Design the screw that fastens an equipment ear to a rack rail, driven from the front with a No. 2 cross driver (ISO 4757 type H). Distances run from the underside of its head. First comes a nylon washer, 11.2 mm across and 0.9 mm thick with a 4.6 mm bore, which must stay on the screw yet turn freely. Behind the ear and the rail is a 10-32 UNF-2B nut 5.0 mm long, with a bore of 3.96 to 4.17 mm inside the thread. It starts between 4.6 and 8.35 mm down, depending on the ear and the rail. The space behind the nut is open. The installer cannot see the nut, so the thread must start without crossing. Tightening reaches 3.55 N m, which gives 3.3 kN of tension. Rooms are indoor and mostly dry, and yearly need is 2,000,000.

At its deepest the nut ends 13.35 mm down, so the thread runs to 14.45 mm. A 2.2 mm cone and a 2.4 mm pilot follow, for 19.05 mm in all. The pilot is 3.2 mm across, enters the nut's bore freely and lines the screw up before the threads meet.

Under the head a plain neck, 4.2 mm across and 1.2 mm long, gives the washer room to turn. The thread's crests are rolled to 4.72 mm or more, so the 4.6 mm bore has to be pressed over them and does not slip back.

The truss head matches the washer at 11.2 mm and is 3.0 mm high, which houses all but the tip of the recess. The ring between the recess floor and the neck is the weakest section: 3.3 kN over about 12 mm² is 280 MPa, with some twisting on top. I choose 23MnB4 at about 30 HRC, which yields near 800 MPa. The blank is headed in two blows, rolled, hardened and given black oxide.

The model, in OpenSCAD:

```openscad
// Screw.

$fn = 96;

THREAD = 4.826;
SCREW_L = 19.05;
HEAD_D = 11.2;
HEAD_H = 3.0;
RIM_H = 1.4;
RIM_R = 0.6;
SEAT_R = 0.3;
PILOT_D = 3.2;
PILOT_L = 2.4;
CONE_L = 2.2;
BLEND_R = 3;
// the plain neck that carries the washer
NECK_D = 4.2;
NECK_L = 1.2;
NECK_R = 0.2;
// at the mouth
CROSS = 4.6;
WING_W = 1.0;
CORE_D = 2.6;
// the standard's cone and point
WING_DEPTH = 2.5;
WING_ANGLE = 26.5;
FLOOR_D = 2.29;
POINT_ANGLE = 28;
FLOOR = HEAD_H - WING_DEPTH;
POINT = FLOOR - FLOOR_D / 2 * tan(POINT_ANGLE);
eps = 0.01;

function arc(centre, r, start, sweep, n = 8) =
    [for (i = [0:n]) let (a = start + sweep * i / n) centre + r * [cos(a), sin(a)]];

// Arc of radius r that rounds the corner b between the lines to a and c.
function fillet(a, b, c, r) =
    let (
        u = (a - b) / norm(a - b),
        v = (c - b) / norm(c - b),
        half = acos(u * v) / 2,
        centre = b + (u + v) / norm(u + v) * r / sin(half),
        from = b + u * r / tan(half) - centre,
        turn = u[1] * v[0] - u[0] * v[1] > 0 ? 1 : -1
    )
    arc(centre, r, atan2(from[1], from[0]), turn * (180 - 2 * half));

module cross_section() {
    square([CROSS, WING_W], center = true);
    square([WING_W, CROSS], center = true);
}

// Half of the screw.
module screw_section() {
    pilot = PILOT_L - SCREW_L;
    rise = HEAD_H - RIM_H;
    dome_r = (pow(HEAD_D / 2, 2) + pow(rise, 2)) / (2 * rise);
    dome_z = HEAD_H - dome_r;

    // the rim's fillet touches the side of the head and the dome
    rim_x = HEAD_D / 2 - RIM_R;
    rim_z = dome_z + sqrt(pow(dome_r - RIM_R, 2) - pow(rim_x, 2));
    rim_angle = atan2(rim_z - dome_z, rim_x);

    foot = [PILOT_D / 2, -SCREW_L];
    pilot_top = [PILOT_D / 2, pilot];
    cone_top = [THREAD / 2, pilot + CONE_L];
    neck_bottom = [NECK_D / 2, -NECK_L];
    neck_top = [NECK_D / 2, 0];
    seat = [HEAD_D / 2, 0];

    polygon(concat(
        [[0, HEAD_H], [0, -SCREW_L]],
        fillet([0, -SCREW_L], foot, pilot_top, NECK_R),
        fillet(foot, pilot_top, cone_top, BLEND_R),
        [cone_top, [THREAD / 2, -NECK_L - NECK_R], neck_bottom],
        fillet(neck_bottom, neck_top, seat, NECK_R),
        fillet(neck_top, seat, [HEAD_D / 2, RIM_H], SEAT_R),
        arc([rim_x, rim_z], RIM_R, 0, rim_angle),
        [for (i = [1:11])
            let (a = rim_angle + (90 - rim_angle) * i / 12)
            [dome_r * cos(a), dome_z + dome_r * sin(a)]]
    ));
}

// The tapered and pointed core of the recess.
module core() {
    translate([0, 0, FLOOR]) {
        cylinder(
            h = WING_DEPTH + eps,
            d1 = FLOOR_D,
            d2 = CORE_D + (CORE_D - FLOOR_D) * eps / WING_DEPTH
        );
        mirror([0, 0, 1])
            cylinder(h = FLOOR - POINT, d1 = FLOOR_D, d2 = 0);
    }
}

// the wings of the recess end on the driver's cone
module wings() {
    intersection() {
        linear_extrude(HEAD_H)
            cross_section();
        translate([0, 0, FLOOR])
            cylinder(
                h = WING_DEPTH,
                r1 = FLOOR_D / 2,
                r2 = FLOOR_D / 2 + WING_DEPTH * tan(WING_ANGLE)
            );
    }
}

module screw() {
    difference() {
        rotate_extrude()
            screw_section();
        core();
        wings();
    }
}

screw();
```
